- Refrigerant boils in this part to chill a drink dispenser's cold table.
- Datum: underside of a copper plate, z = 0; x from the centre line, y from the cabinet's front.
- The plate spans x ±99 and y 64 to 306. It has 56 mm holes at (±63.5, 202) for stirring drives. The corner beyond x 36.5 and before y 126.5 is missing and must stay uncooled, for a temperature probe.
- Liquid arrives at (−84, 261.5, −170); vapour leaves at (−84, 243, −195). Both joints are upright sockets for 6 mm tube, which these ends enter from above.
- On the way down, each end passes a 12 mm hole in a plastic deck.
- Pressure at rest: up to 15 bar in a hot store.
- 4,000 a year.

Heat must pass from the whole plate into one continuous passage, with no joint buried in the foam. So the coil is a single soft copper tube, 6 mm with a 0.8 mm wall, bent on a tube bender and soldered flat to the plate. At 15 bar the wall sees 1.5 × 4.4 / 1.6 = 4 MPa.

About 0.8 m of tube lies on the plate. It crosses behind the drives, comes forward between them, loops through the front left and returns to the left side. Its straights pass at least 10 mm from the drive holes. Near the probe's corner it stays at x 21 or less, so that the cold does not mislead the probe.

All bends have a 12 mm centre-line radius, two diameters, which the tube takes without flattening much. Both ends turn straight down through the deck to the joints, which keeps the brazing flame far below the plastic.

The model, in CadQuery:

```python
"""Evaporator coil. Here z = 0 lies 1.6 mm above the plate's underside."""

import cadquery as cq

BOWL_Z = 372
TRIM = 0.6
PLATE = 1
TUBE = 6
TUBE_WALL = 0.8
TUBE_R = 12
FOAM_TOP = -TRIM - PLATE
COIL_Z = FOAM_TOP - TUBE / 2
COIL_RUN = [(-56, 288), (84, 288), (84, 243), (18, 243), (18, 84), (-80, 84), (-80, 150), (-18, 150), (-18, 243)]
TAIL_X, TAIL_Y, TAIL_Z = -84, COIL_RUN[-1][1], (200, 175)  # inlet and outlet are brazed far below the plastics
ACCUMULATOR_D = 35
CAPILLARY_R = ACCUMULATOR_D / 2 + 1
TAILS = [(TAIL_X, TAIL_Y + CAPILLARY_R), (TAIL_X, TAIL_Y)]
COIL_PATH = [(*TAILS[0], TAIL_Z[0] - BOWL_Z), *[(x, y, COIL_Z) for x, y in (TAILS[0], *COIL_RUN, TAILS[1])], (*TAILS[1], TAIL_Z[1] - BOWL_Z)]


def route(points, radius=TUBE_R):
    return cq.Wire.makePolygon([cq.Vector(*p) for p in points]).fillet(radius)


path = route(COIL_PATH)

result = (
    cq.Workplane("XY", origin=COIL_PATH[0])
    .circle(TUBE / 2)
    .circle(TUBE / 2 - TUBE_WALL)
    .sweep(path)
)
```
